A flat moving plate works a motor's holding brake. Springs press it on a friction disc, and an electromagnet draws it back by 0.15 mm. Sizes in mm.

1. Magnet poles: rings of 20 to 36 and 52 to 66 across. The plate closes their magnetic circuit.
2. Six springs, 4.6 across, push on it from a 59 circle with 230 N, at 10, 50, 130, 170, 250 and 290 degrees.
3. The disc is 3.00 thick and rubs from 46 to 52 across.
4. Three spacers, 5 across and 6.45 long, stand on a 58 circle at 28, 152 and 270 degrees, and must keep the plate from turning under 2.3 N m.
5. An 18 shaft passes through. The surrounding bore is 68.
6. Wires pass at the top, from 28.3 above the axis.
7. The air gap may vary by ±0.04, of which the disc takes ±0.02 and the spacers ±0.01.
8. 8,000 a year.

Flux and flatness decide this plate. Mild steel carries the field, and a compound die blanks the whole outline in one stroke. Both faces are then ground from 4 mm to 3.3, within 0.01, because spacer less disc less gap leaves exactly that: 6.45 - 3.00 - 0.15.

At the inner pole's edge the flux crosses π × 36 × 3.3 = 373 mm² of steel.

The plate is 67 across. That covers the outer pole and the springs, and leaves 0.5 mm to the surrounding bore. The 20 mm hole matches the inner pole and clears the shaft.

Three open slots, 5.4 wide, straddle the spacers. Each takes about 26 N, and 0.2 mm a side lets the plate slide without sticking. The slots end 26.3 from the axis, just outside the friction band, so the disc always rubs on whole steel. A flat at 28 mm lets the wires past.

CAD program (CadQuery, mm):

```python
"""Brake armature."""

import cadquery as cq

BRAKE_FLAT = 28  # lets the wires pass
BRAKE_CIRCLE = 58
BRAKE_SCREWS = (28, 152, 270)  # the spacers' angles: uneven, so that the flat can only lie at the top
ARMATURE_T = 3.3  # ground from 4
ARMATURE_BORE = 20
PLATE_D = 67
SPACER_D = 5


def brake_plate_outline(bore, flat):
    """Round, with a hole in the middle and a flat at the top, where the wires pass."""
    return (
        cq.Sketch()
        .circle(PLATE_D / 2)
        .push([(0, flat + PLATE_D / 2)])
        .rect(PLATE_D, PLATE_D, mode="s")
        .reset()
        .circle(bore / 2, mode="s")
    )


armature = (
    cq.Workplane("XY")
    .placeSketch(brake_plate_outline(ARMATURE_BORE, BRAKE_FLAT))
    .extrude(ARMATURE_T)
)

slot = (
    cq.Workplane("XY")
    .center(BRAKE_CIRCLE / 2 + SPACER_D, 0)
    .slot2D(2 * SPACER_D + SPACER_D + 0.4, SPACER_D + 0.4)
    .extrude(ARMATURE_T)
)
for a in BRAKE_SCREWS:  # the spacers take its torque
    armature = armature.cut(slot.rotate((0, 0, 0), (0, 0, 1), a))

result = armature
```
